We need the upper deck of a small two-wheel balancing robot, 2,000 a year. Take the centre of its underside as datum, x along the axle, front at −y.

It rests on four pillars at (±47.5, ±25), 4.7 mm across flats, with M3 threads 8 mm deep. On top lies a circuit board of 73 × 51 × 1.6 mm with 2.2 mm holes at (±32.5, 0). Its solder tails stand 2 mm out below, within x ±34 and between 5 and 23.5 mm either side of the centre line. Fourteen leads of 1.3 mm rise past the board's left end, eight in front and six behind.

The tyres reach y = −34.5 and stand at x = ±74. When the robot falls forward, this part should land before the board's terminals. Loads: 100 N down from a palm, 100 N level on the front edge. Indoor use.

A flat plate does all of this, so I laser-cut it from 4 mm acetal, 105 × 60 mm, then countersink and tap it. At 2,000 a year no moulding tool is needed.

Two windows of 70 × 20 mm clear the solder tails. The 8 mm bar left between them carries the board's two M2 threads. At the left end, two slots of 16 × 5 mm pass the leads. The pillar screws are countersunk from above.

In front a tab stands 5 mm out, to y = −35, just beyond the tyres, so it meets the floor ahead of the terminals. It has a slot of 17 × 3 mm.

The windows cost strength. At mid-length about 19 mm of width remains, not counting the tab's outer limb: 100 × 95 / 4 = 2,375 N mm over 51 mm³ is 47 MPa, against about 65 MPa for acetal. That holds for a palm, not for a thumb on the narrow front strip.

The model, in build123d:

```python
"""Upper deck."""

from build123d import *

UP = (Align.CENTER, Align.CENTER, Align.MIN)
DOWN = (Align.CENTER, Align.CENTER, Align.MAX)
SUNK_HEAD = {2: (4.48, 1.3), 2.5: (5.6, 1.5), 3: (6.72, 2)}
CLEAR = {2: 2.2, 2.5: 2.7, 3: 3.4, 4: 4.3}  # clearance holes
DECK_T, DECK_W, DECK_CORNER = 4, 60, 4
UPPER_L = 105
STANDOFF_X, STANDOFF_Y = 47.5, 25
STANDOFFS = [(x, y) for x in (-STANDOFF_X, STANDOFF_X) for y in (-STANDOFF_Y, STANDOFF_Y)]
WIRE_SLOT_X, WIRE_SLOT_Y, WIRE_SLOT_L, WIRE_SLOT_W = -47, 9.5, 16, 5
WINDOW_L, WINDOW_W, WINDOW_CORNER, WINDOW_BAR = 70, 20, 3, 8  # two windows take the pins under the carrier; the bar between them takes its screws
TAB_ROOT, TAB_TIP, TAB_OUT = 30, 21, 5
TAB_SLOT_Y, TAB_SLOT_L, TAB_SLOT_W = -30.5, 17, 3
CARRIER_SCREW_X, CARRIER_THREAD = 32.5, 2
CARRIER_SCREWS = [(-CARRIER_SCREW_X, 0), (CARRIER_SCREW_X, 0)]


def sunk_holes(size, depth, sink=0.0):
    """The room of a countersunk screw whose head lies sink under z = 0."""
    head_r, hole_r = SUNK_HEAD[size][0] / 2 + sink, CLEAR[size] / 2
    with BuildPart() as room:
        Cylinder(hole_r, depth, align=DOWN)
        Cone(hole_r, head_r, head_r - hole_r, align=DOWN)
    return room.part


def upper_deck_outline():
    with BuildSketch() as outline:
        RectangleRounded(UPPER_L, DECK_W, DECK_CORNER)
        edge = -DECK_W / 2
        Polygon((-TAB_ROOT / 2, edge), (-TAB_TIP / 2, edge - TAB_OUT), (TAB_TIP / 2, edge - TAB_OUT), (TAB_ROOT / 2, edge), align=None)
        fillet([v for v in outline.vertices() if abs(v.X) < TAB_ROOT], DECK_CORNER / 2)
        with GridLocations(1, WINDOW_W + WINDOW_BAR, 1, 2):
            RectangleRounded(WINDOW_L, WINDOW_W, WINDOW_CORNER, mode=Mode.SUBTRACT)
        with Locations((0, TAB_SLOT_Y)):
            SlotOverall(TAB_SLOT_L, TAB_SLOT_W, mode=Mode.SUBTRACT)
        with Locations((WIRE_SLOT_X, -WIRE_SLOT_Y), (WIRE_SLOT_X, WIRE_SLOT_Y)):
            SlotOverall(WIRE_SLOT_L, WIRE_SLOT_W, rotation=90, mode=Mode.SUBTRACT)
        with Locations(*STANDOFFS):
            Circle(CLEAR[3] / 2, mode=Mode.SUBTRACT)
    return outline.sketch


with BuildPart() as deck:
    extrude(upper_deck_outline(), amount=DECK_T)
    with Locations(*[(x, y, DECK_T) for x, y in STANDOFFS]):
        add(sunk_holes(3, DECK_T), mode=Mode.SUBTRACT)
    with Locations(*CARRIER_SCREWS):
        Cylinder(CARRIER_THREAD / 2, DECK_T, align=UP, mode=Mode.SUBTRACT)  # M2

result = deck.part
```
